- Carries a swivel castor above the base plate of a small robot, and the main circuit board above the castor.
- Datum: castor axis at the base plate's top; x across, y forward.
- Castor: top plate 60 x 60, its upper face at z = 48, four M6 screws from below on a 48 mm square. Wheel and fork sweep a circle of 98.
- Base plate: M5 threads at x = ±83, y = ±18. A neighbour's foot starts at x = 91.
- Board: 104 x 64, centred on x = 20, y = 0, holes 64 x 46 apart, underside at z = 60.
- A post for a cable clip stands at x = −23, y = −41, at the height of the castor's top plate.
- Load: 275 N upward from the castor, shock included.
- 600 a year. No loose nuts: the top can't be reached once the board is on.

A hat section from one sheet spans the castor and gives a flat top for the board. Laser and press brake make it without a tool.

The legs stand 134 apart inside, well clear of the 98 mm sweep, and the inside height is 48 to meet the castor. The feet end at x = 90, 1 mm short of the neighbour.

The sheet is 3 mm aluminium, 66 wide. Taken as a simple beam over 137 mm, 275 N in the middle gives 275 × 137 / 4 = 9,400 N mm, and 9,400 / 99 mm³ = 95 N/mm². That is about half the yield of 5052-H32.

Since the top can't be reached later, its holes suit self-clinching parts: 8.75 mm for the castor's M6 nuts, 4.2 mm for the board's standoffs and 7.1 mm for the cable post. The post lies outside the 66 mm width, so a 16 mm tab runs back from the edge to carry it.

The part in CadQuery (millimetres):

```python
"""Front bridge."""

import cadquery as cq

CLEAR = {3: 3.4, 4: 4.5, 5: 5.5, 6: 6.6}
CLINCH = {4: (5.4, 7.9, 2), 6: (8.75, 11.1, 4.1)}  # hole, body, height
STANDOFF_HOLE, CLIP_POST_HOLE = 4.2, 7.1  # self-clinching standoffs M3 and M4
PLATE_UNDER = 16
PLATE_T = 6
PLATE_TOP = PLATE_UNDER + PLATE_T
CASTOR_Y = 167
CASTOR_H = 70
CASTOR_HOLES = 48
BRIDGE_T, BRIDGE_W, BRIDGE_SPAN, BRIDGE_FEET, BRIDGE_SCREWS = 3, 66, 134, 180, (166, 36)  # the feet end clear of the neighbour's foot
BRIDGE_CLIP_AT = (-23, 126)
CLIP_TAB = 16
MAIN_HOLES = (64, 46)
MAIN_AT = (20, CASTOR_Y)
SIDES = (1, -1)


def grid(along_x, along_y, x=0, y=0):
    """The corners of a rectangle about x, y."""
    return [(x + i * along_x / 2, y + j * along_y / 2) for i in SIDES for j in SIDES]


MAIN_FIXINGS = grid(*MAIN_HOLES, MAIN_AT[0])


def at_corners(*corners):
    """Picks the edges whose centres lie at x, z or -x, z."""
    return lambda edge: (round(abs(edge.Center().x), 3), round(edge.Center().z, 3)) in corners


def hat(t, width, span, height, feet):
    """A hat section on z = 0: span and height are clear inside."""
    inner, outer, end = span / 2, span / 2 + t, feet / 2
    right = [(inner, height), (inner, 0), (end, 0), (end, t), (outer, t), (outer, height + t)]
    left = [(-x, z) for x, z in reversed(right)]
    return (
        cq.Workplane("XZ")
        .polyline(right + left)
        .close()
        .extrude(width / 2, both=True)
        .edges("|Y")
        .filter(at_corners((inner, 0), (outer, height + t)))
        .fillet(2 * t)
        .edges("|Y")
        .filter(at_corners((inner, height), (outer, t)))
        .fillet(t)
    )


def clip_tab(x, y, root, under, t):
    """A tab that runs back from a sheet's edge at y = root, around a clip's post at x, y."""
    return (
        cq.Workplane("XY", origin=(x, y - CLIP_TAB / 2, under))
        .box(CLIP_TAB, root - y + CLIP_TAB / 2 + 3, t, centered=(True, False, False))
        .edges("|Z and <Y")
        .fillet(3)
    )


clip_at = (BRIDGE_CLIP_AT[0], BRIDGE_CLIP_AT[1] - CASTOR_Y)

result = (
    hat(BRIDGE_T, BRIDGE_W, BRIDGE_SPAN, CASTOR_H - PLATE_TOP, BRIDGE_FEET)
    .edges("|Z and (<X or >X)")
    .fillet(4)
    .union(clip_tab(*clip_at, -BRIDGE_W / 2, CASTOR_H - PLATE_TOP, BRIDGE_T))
    .faces(">Z")
    .workplane(origin=(0, 0, 0))
    .pushPoints(grid(*BRIDGE_SCREWS))
    .hole(CLEAR[5])
    .pushPoints(grid(CASTOR_HOLES, CASTOR_HOLES))
    .hole(CLINCH[6][0])
    .pushPoints(MAIN_FIXINGS)
    .hole(STANDOFF_HOLE)
    .pushPoints([clip_at])
    .hole(CLIP_POST_HOLE)
)
```
